- Hangs a hydraulic cylinder between two fixed ears on a grapple.
- From the middle: the cylinder's spherical bearing is 45 mm in bore and 32 mm wide. The ears lie from 17 to 42 mm each side and are bored 45 mm H7.
- On one ear's outer face lies a locking plate 10 mm thick, its edge 14.5 mm from the pin's axis. It must stop the pin from turning and from sliding.
- The bearing is greased through the pin, from the end away from that plate, by a nipple M10×1.
- The cylinder presses with up to 90 kN, and rocks by under 4°.
- A guard's flanks stand 92.5 mm either side of the middle.
- 72 a year, for outdoor-like damp.

With 45 kN at the middle of each ear, 29.5 mm out, the pin bends under 45 × (29.5 − 8) = 970 N m. On 45 mm that is about 110 MPa. The surface matters more, as it has to resist fretting and grit, so I turn it from 42CrMo4, induction harden it and grind it to 44.92 mm.

It is 108 mm long. One end stands out by 20 mm and has a slot 11 mm wide and 8.5 mm deep for the locking plate. The slot's flat floor stops the pin turning, and its two walls stop it sliding. That leaves 9.5 mm of solid pin beyond the slot. The other end stands out only 4 mm, and its chamfer leads the pin in.

An 8 mm hole runs in from that end to a cross hole at the bearing's middle. The cross hole faces the same way as the slot, so the locking plate also fixes where the grease comes out.

The part in CadQuery (millimetres):

```python
"""Head pin."""

import math
import cadquery as cq


def slope(angle):
    return math.tan(math.radians(angle))


HEAD_EAR_T = 25
HEAD_EAR_IN = 17
HEAD_EAR_OUT = HEAD_EAR_IN + HEAD_EAR_T
EYE_D = 45
EYE_PLAY = 0.08
KEEPER_T = 10
KEEPER_BITE = 8
PIN_HEAD, PIN_TAIL, PIN_CHAMFER = 20, 4, 2  # how far a pin stands out at each end
SLOT_W, SLOT_DEPTH, SLOT_R = KEEPER_T + 1, KEEPER_BITE + 0.5, 0.5
GREASE_D, GREASE_THREAD, GREASE_DEPTH = 8, 10, 10


def turned(*profile):
    """A solid of revolution about z from points (radius, z)."""
    return cq.Workplane("XZ").polyline(profile).close().revolve(360, (0, 0, 0), (0, 1, 0))


def drilled(d, depth, thread, pitch, thread_depth, angle=140):
    """The room of a drilled hole below z = 0 with its point and a tapped mouth."""
    point = slope(90 - angle / 2)
    core, deep = (thread - pitch) / 2, thread_depth + 3 * pitch
    return turned(
        (thread / 2, 0),
        (thread / 2, -thread_depth),
        (core, -thread_depth),
        (core, -deep),
        (d / 2, -deep - point * (core - d / 2)),
        (d / 2, -depth),
        (0, -depth - point * d / 2),
        (0, 0),
    )


d = EYE_D
play = EYE_PLAY
half = HEAD_EAR_OUT

r, low, high, c = (d - play) / 2, -half - PIN_HEAD, half + PIN_TAIL, PIN_CHAMFER

pin = turned((0, low), (r - c / 2, low), (r, low + c), (r, high - c), (r - c / 2, high), (0, high))

keeper_slot = (
    cq.Workplane("XY")
    .box(2 * SLOT_DEPTH, 2 * d, SLOT_W)
    .edges("|Y")
    .fillet(SLOT_R)
    .translate((d / 2, 0, -(half + KEEPER_T / 2)))
)

grease_bore = drilled(GREASE_D, high + GREASE_D / 2 + 1, GREASE_THREAD, 1, GREASE_DEPTH).translate((0, 0, high))
grease_outlet = cq.Workplane("XY").circle(GREASE_D / 2).extrude(d).rotate((0, 0, 0), (0, 1, 0), 90)

result = pin.cut(keeper_slot).cut(grease_bore).cut(grease_outlet)
```
